Inside a transformer's case, a taped ring coil of about 340 g has to be held off the end walls at front and back, without rattling or turning, for the life of the product. On the coil's axis, each gap is 7 mm between the coil's end face and a flat wall; the coil reaches from 18.7 to 35 mm radius and its edges are rounded to 5 mm, the wall is flat outside 25 mm and set back 1.1 mm inside that, and a tube of 17.9 mm radius passes through the middle. One quarter of the rear gap must stay free for a flexible lead that moves when the product is set up. Coil and walls vary by some tenths of a millimetre, and the yearly need is 120,000.

A rigid spacer would either rattle or strain the walls as the coil's size varies. Foam 10 mm thick, squeezed to 7 mm, takes up the variation and keeps pressing. Adhesive on both faces stops the coil turning.

The ring runs from 20 to 34 mm radius: clear of the tube, and just inside the coil's edge. Only between 25 and 30 mm radius is the foam squeezed to 7 mm; the gap widens to 9.7 mm at the ring's inner edge and 8.9 mm at its outer edge, where the foam presses less. At the inner edge only 0.3 mm of squeeze is left, so there the foam may not touch every coil. One quarter is cut away, and the cut goes 4 mm past both centre lines to give the lead room. The same shape serves at the front, where the gap does no harm, so one die is enough.

Die cutting suits a flat piece of one thickness. The corners are rounded to 2 mm. The clamping force depends on the foam and is to be tested.

CAD program (FreeCAD, mm):

```python
"""Pad. As cut, before it is squeezed; one quarter is open for the voltage lead."""

import FreeCAD as App
import Part
from FreeCAD import Vector

PAD_IN, PAD_OUT, PAD_T, PAD_GAP, PAD_R = 20, 34, 10, 4, 2

ring = Part.makeCylinder(PAD_OUT, PAD_T).cut(Part.makeCylinder(PAD_IN, PAD_T))
quarter = Part.makeBox(2 * PAD_OUT, 2 * PAD_OUT, PAD_T, Vector(-PAD_GAP, -PAD_GAP, 0))
p = ring.cut(quarter)

# the four upright edges at the open ends
corners = [e for e in p.Edges if e.BoundBox.ZLength > PAD_T / 2]
result = p.makeFillet(PAD_R, corners)
Part.show(result)
```
